Low on the back of a countertop dispenser, a strip closes the gap between base and removable rear panel, and carries the mains inlet and two sauce connections. x is from the cabinet's middle, z from the counter.

- It stands flush with the walls' rear flanges, whose edges are at x ±235, and is welded to them.
- The base's rear skirt, 1.5 mm in front of the cabinet's rear face, reaches up to z 55.
- The rear panel's lower edge is at z 114 and must be backed.
- Inlet at x -180, z 86: opening 47.5 wide and 27.5 high, corners R2 at most, M3 fixings 20 mm above and below its middle.
- G3/8 bulkhead fittings, 17 mm holes, at x -38 and 172, z 80.
- A 12 mm hose rises inside, its centre 20 mm from the rear face.
- Plugs and hoses are pushed on by hand. Yearly need: 200.

It is welded to stainless neighbours and gets splashed with sauce, so it is 1.5 mm stainless 304, laser cut with all its openings and bent once.

The strip is 470 mm long, to fit between the flanges, and reaches from z 47 to 118. At the bottom it laps the base's skirt by 8 mm for the weld, of which the lower 5 mm touch, since the base's own bend rounds off the upper 3 mm; at the top it stands 4 mm higher than the rear panel's edge. The bend rounds off the upper 3 mm, so the panel lies on 1 mm of flat.

Pushing on a plug or a hose would bend a flat strip of this length, so the top edge is folded forward by 6.5 mm. The hose begins 14 mm from the rear face, which leaves 7.5 mm between them.

The inlet's two fixings are 4.2 mm holes for M3 clinch nuts, since 1.5 mm of sheet is too thin for a good thread and nobody can hold a loose nut there.

The part in OpenSCAD (millimetres):

```openscad
// Rear sill. y runs back from the base's front; the cabinet's rear face is at y 430.

$fn = 96;

WIDTH = 510;
DEPTH = 430;
WALL = 1.5;
OUTER = WIDTH / 2;
BASE_TOP = 55;
REAR_FLANGE = 20;
SILL_Z = 118;
SILL_FLANGE = 6.5;
INLET_AT = [-180, 86];
CLINCH_HOLE = 4.2;  // M3
SAUCE_X = [7, 127];
SAUCE_SIDES = [-1, 1];  // each sauce pump draws on its inner side and delivers on its outer one
SAUCE_INLET_X = [for (i = [0, 1]) SAUCE_X[i] + 45 * SAUCE_SIDES[i]];
SAUCE_INLET_Z = 80;
REAR_ELBOW_HOLE = 17;  // G3/8
INLET_CUT_W = 27.5;  // cut-out width of an upright inlet; this one lies on its side, so here it is the height
INLET_CUT_H = 47.5;  // cut-out height of an upright inlet; here the width
INLET_SCREWS = [-20, 20];  // screws from the middle, here below and above it
INLET_CORNER = 2;

function arc(centre, r, from, to, steps = 24) =
    [for (i = [0 : steps])
        let (a = from + (to - from) * i / steps)
        centre + r * [cos(a), sin(a)]];

// Section of the bent sheet, in y and z.
module section() {
    bend = [DEPTH - 2 * WALL, SILL_Z - 2 * WALL];
    polygon(concat(
        [[DEPTH, BASE_TOP - 8]],
        arc(bend, 2 * WALL, 0, 90),
        [[DEPTH - SILL_FLANGE, SILL_Z], [DEPTH - SILL_FLANGE, SILL_Z - WALL]],
        arc(bend, WALL, 90, 0),
        [[DEPTH - WALL, BASE_TOP - 8]]
    ));
}

// Punches a 2D shape, drawn in x and z, through the rear face.
module punch(depth = 4) {
    translate([0, DEPTH, 0])
        rotate([90, 0, 0])
            linear_extrude(height = 2 * depth, center = true)
                children();
}

difference() {
    rotate([90, 0, 90])
        linear_extrude(height = 2 * (OUTER - REAR_FLANGE), center = true)
            section();

    punch() {
        // IEC 60320 C14 with switch
        translate(INLET_AT)
            offset(r = INLET_CORNER)
                square([INLET_CUT_H - 2 * INLET_CORNER, INLET_CUT_W - 2 * INLET_CORNER], center = true);

        for (s = INLET_SCREWS)
            translate(INLET_AT + [0, s])
                circle(d = CLINCH_HOLE);

        for (x = SAUCE_INLET_X)
            translate([x, SAUCE_INLET_Z])
                circle(d = REAR_ELBOW_HOLE);
    }
}
```
